The shin of a robot leg. Datum: knee axis, leg standing; x outward, y away from the servo's horn, z up, mm. "Along" runs outward, 60° below level; "across" is square to it, outward.
- Knee servo: case ends 30.5 along; lug seat y -8.7, screws 34.4 along, ±5 across.
- Servo's back plate: on y 18.1; screws 34.2 along, -6.3 and 0.3 across.
- Cover: inside face flat at 10.2 across down to 38.8 along, then of radius 117.6 about x -78.4, z -74.2; dovetail rib (neck 4, foot 6, depth 2) at 7.5° above level.
- Foot: top at z -65.5; socket from x 26.8, y ±8.8, down to z -74.7, and as far as x 32.2 on down to z -80.6; side screws at x 29.5 and 35.7, z -70.5. A switch inside, top at x 26.7, z -79.5, leaning 10°, must be held down.
- A switch lead is tied to the shin.
- Stall torque 1.0 N m.
- Three a year.

A shin mostly bends, so its layers should run along it. I print it in PLA on the face with the lug seat, which gives that and keeps the seat flat.

The beam is 20.7 mm wide and follows the cover's curve on the outside. On the inside it is waisted, which leaves about 6.5 mm behind the cover's slot. Even if the whole 1.0 N m acted there, 1000 N mm over 20.7 x 6.5² / 6 = 146 mm³ is 7 MPa.

At the top a 6.7 mm post carries the servo's far lugs and ends at the back plate. A cross slot takes the cover's dovetail with 0.1 mm play.

At the bottom a tenon 17.4 mm wide fills the foot's socket. A finger 3.2 mm thick goes on below it and ends 0.1 mm above the switch, so fitting the foot also secures the switch without a screw. A small eye on the flank, with a 1.6 mm bar, takes the lead's tie.

The model, in FreeCAD:

```python
"""Tibia frame right. The shin: the knee servo's far post, the bowed beam and the tenon for the foot."""

import math
import FreeCAD as App
import Part
from FreeCAD import Vector

COXA, FEMUR, FEMUR_RISE = 39, 80, 30
LIFT_Z = 79
FEMUR_FACE = -34
FOOT_X = 129
KNEE_X = COXA + FEMUR * math.cos(math.radians(FEMUR_RISE))
KNEE_Z = LIFT_Z + FEMUR * math.sin(math.radians(FEMUR_RISE))
KNEE_TILT = FEMUR_RISE - 90  # the knee servo lies square to the femur
PILOT = 2.4
PILOT_DEPTH = 8.5
SMALL_PILOT = 1.8
LONG_LENGTH = 13
PLAY = 0.2
EDGE = 1
SERVO_FAR = 30.5
SERVO_BELOW = -26.6
LUG_HOLES = [(x, y) for x in (-14.1, 34.4) for y in (-5, 5)]
HORN_TOP = 17.3
PLATE_T = 5
CARRIER_T = 5
HORN_RECESS = 2
CARRIER_FOOT = HORN_TOP - HORN_RECESS
CARRIER_TOP = CARRIER_FOOT + CARRIER_T
LINK_FACE = CARRIER_TOP + PLATE_T
POCKET_PLAY = 0.3
POST_T = 6.7
CRADLE_W = 20
POST_FAR = SERVO_FAR + POCKET_PLAY
CRADLE_FAR = POST_FAR + POST_T
BACK_IN = SERVO_BELOW - PLAY
LUG_Y = FEMUR_FACE + LINK_FACE  # the lugs' seat of the lift and knee servos
SHIELD_FACE = 15
SHIELD_TOP = -20
SHIELD_HALF = 12
SHIELD_SKIN = 2.4
BOW_START, BOW_R = 25, 120
SKIRT_START = 39
SKIRT_SLOTS, SKIRT_SLOT, SKIRT_SLOT_DEPTH = (20, 14, 8), (6, 2), 4.5
DOVETAIL_AT, DOVETAIL = 7.5, (4, 6, 2)
TIE_EYE_AT = (8.2, 7)
TIE_EYE = (7, 3, 3.2)
TIE_EYE_BAR = 1.6
CARRIER_TAIL, CARRIER_SCREWS = 4, [(34.2, -6.3), (34.2, 0.3)]
SHIN_ROOT, SHIN_WAIST = (39.5, -1), (137.5, 70)
ANKLE_Z = 53.5
TENON_X, TENON_Z, FINGER_X, FINGER_W = 6.2, 44.5, 7.3, 3.2  # from the foot's tip
FOOT_ROWS = [(ANKLE_Z, 4, 20.5, 12), (44, 1, 20.8, 12), (35, 0, 18, 11), (10, -3.8, 6.8, 5.2)]
FOOT_SCREWS = [(8.8, 48.5), (15, 48.5)]
TIP_R = 5.5
PLUNGER_LEAN = 10
PLUNGER_TOP = 26.8
SWITCH_SIZE = (5.3, 13.3, 6.5)
SWITCH_PROUD = 1.2
SWITCH_FOOT = PLUNGER_TOP + SWITCH_PROUD
SWITCH_TOP = SWITCH_FOOT + SWITCH_SIZE[2]
TIE_BAND = (2.5, 1)
BACK = Vector(0, 1, 0)
FRONT = Vector(0, -1, 0)


def polar(length, angle):
    """A vector in the side view, its angle measured from x toward z."""
    a = math.radians(angle)
    return Vector(length * math.cos(a), 0, length * math.sin(a))


def polygon(points, origin=Vector(), angle=0):
    """A closed outline in the side view, its points seen from the origin and turned by the angle."""
    corners = [origin + polar(x, angle) + polar(y, angle + 90) for x, y in points]
    return Part.makePolygon(corners + corners[:1])


def rectangle(x, y, length, width, origin=Vector(), angle=0):
    return polygon([(x, y), (x + length, y), (x + length, y + width), (x, y + width)], origin, angle)


def plate(outline, start, end):
    """The outline of a side view, extruded from y = start to y = end."""
    return Part.Face(outline).translated(BACK * start).extrude(BACK * (end - start))


def drill(shape, points, d, depth, way):
    return shape.cut([Part.makeCylinder(d / 2, depth, p, way) for p in points])


def round_edge(shape, at, radius):
    """Fillets the edge that runs along y through the point."""
    edges = [e for e in shape.Edges if all(math.hypot(v.X - at.x, v.Z - at.z) < 0.01 for v in e.Vertexes)]
    return shape.makeFillet(radius, edges)


FOOT_ORIGIN = Vector(FOOT_X - KNEE_X, 0, -KNEE_Z)  # seen from the knee


def along_servo(down, out):
    """A point of the tibia's side view, down along the knee servo and out toward the shield."""
    return polar(down, KNEE_TILT) + polar(out, KNEE_TILT + 90)


BOW_CENTRE = along_servo(BOW_START, SHIELD_FACE - BOW_R)


def on_bow(depth, angle):
    return BOW_CENTRE + polar(BOW_R - depth, angle)


def bow_outline(depth):
    """All of the tibia's side view that lies deeper than depth under the shield's face."""
    top, start, end = along_servo(SHIELD_TOP, SHIELD_FACE - depth), on_bow(depth, FEMUR_RISE), on_bow(depth, -10)
    lines = Part.makePolygon([end, BOW_CENTRE, along_servo(SHIELD_TOP, SHIELD_FACE - BOW_R), top, start])
    return Part.Wire(lines.Edges + [Part.Arc(start, on_bow(depth, 10), end).toShape()])


def dovetail(play):
    """The rib under the shield that slides into the tibia frame."""
    neck, foot, depth = DOVETAIL
    points = [(1, -neck / 2 - play), (1, neck / 2 + play), (0, neck / 2 + play), (-depth - play, foot / 2 + play), (-depth - play, -foot / 2 - play), (0, -neck / 2 - play)]
    return polygon(points, on_bow(SHIELD_SKIN, DOVETAIL_AT), DOVETAIL_AT)


def skirt_slot(angle):
    length, width = SKIRT_SLOT
    r = width / 2
    s = length / 2 - r

    def at(along, out):
        return on_bow(SKIRT_SLOT_DEPTH - out, angle) + polar(along, angle + 90)

    return Part.Wire([
        Part.LineSegment(at(-s, -r), at(s, -r)).toShape(),
        Part.Arc(at(s, -r), at(s + r, 0), at(s, r)).toShape(),
        Part.LineSegment(at(s, r), at(-s, r)).toShape(),
        Part.Arc(at(-s, r), at(-s - r, 0), at(-s, -r)).toShape(),
    ])


def over_switch(x):
    """The height above the foot's tip at which the finger meets the leaning switch."""
    lean = math.radians(PLUNGER_LEAN)
    return TIP_R + (SWITCH_TOP + PLAY / 2 - x * math.sin(lean)) / math.cos(lean)


ankle = ANKLE_Z - KNEE_Z
heel = FOOT_ORIGIN + Vector(FOOT_ROWS[0][1], 0, ANKLE_Z)
waist = Vector(SHIN_WAIST[0] - KNEE_X, 0, SHIN_WAIST[1] - KNEE_Z)
root, half = along_servo(*SHIN_ROOT), CRADLE_W / 2

lines = Part.makePolygon([
    root,
    along_servo(CRADLE_FAR, -half),
    along_servo(POST_FAR, -half),
    along_servo(POST_FAR, half),
    along_servo(SKIRT_START, half),
    along_servo(SKIRT_START, SHIELD_FACE),
    Vector(BOW_R, 0, ankle),
    heel,
])
beam = plate(Part.Wire(lines.Edges + [Part.Arc(heel, waist, root).toShape()]), LUG_Y, SHIELD_HALF)

# a finger that holds the switch down
finger_end = FINGER_X + FINGER_W
finger = plate(
    polygon([(FINGER_X, over_switch(FINGER_X)), (finger_end, over_switch(finger_end)), (finger_end, ANKLE_Z), (FINGER_X, ANKLE_Z)], FOOT_ORIGIN),
    LUG_Y, -LUG_Y)
tenon = plate(rectangle(TENON_X, TENON_Z, CRADLE_W, ANKLE_Z - TENON_Z, FOOT_ORIGIN), LUG_Y, -LUG_Y)
post = plate(rectangle(POST_FAR, -half, POST_T, half + CARRIER_TAIL, angle=KNEE_TILT), LUG_Y, LUG_Y - BACK_IN)

frame = beam.fuse([tenon.fuse(finger), post]).removeSplitter()
frame = frame.common(plate(bow_outline(SHIELD_SKIN + PLAY / 2), 2 * LUG_Y, 2 * SHIELD_HALF))
frame = frame.cut(plate(dovetail(PLAY / 2), 2 * LUG_Y, 2 * SHIELD_HALF)).removeSplitter()

frame = round_edge(frame, along_servo(POST_FAR, -half), EDGE)
frame = round_edge(frame, along_servo(POST_FAR, half), EDGE)
frame = round_edge(frame, FOOT_ORIGIN + Vector(finger_end, 0, over_switch(finger_end)), EDGE)
frame = round_edge(frame, heel, EDGE / 2)

frame = frame.cut([plate(skirt_slot(a), SHIELD_HALF - EDGE, SHIELD_HALF) for a in SKIRT_SLOTS])

eye_at, eye_angle = on_bow(*TIE_EYE_AT), TIE_EYE_AT[1] + 90  # x up the shin
length, width, height = TIE_EYE
band = TIE_BAND[0] + 3 * PLAY
eye = plate(rectangle(-length / 2, -width / 2, length, width, eye_at, eye_angle), SHIELD_HALF, SHIELD_HALF + height)
eye = eye.cut(plate(rectangle(-band / 2, -width / 2, band, width, eye_at, eye_angle), SHIELD_HALF, SHIELD_HALF + height - TIE_EYE_BAR))
frame = frame.fuse(eye)

frame = drill(frame, [along_servo(*p) + BACK * LUG_Y for p in LUG_HOLES[2:]], PILOT, PILOT_DEPTH, BACK)
frame = drill(frame, [along_servo(*p) + BACK * (LUG_Y - BACK_IN) for p in CARRIER_SCREWS], PILOT, PILOT_DEPTH, FRONT)
frame = drill(frame, [FOOT_ORIGIN + Vector(x, LUG_Y, z) for x, z in FOOT_SCREWS], SMALL_PILOT, LONG_LENGTH, BACK)

result = frame
Part.show(result)
```
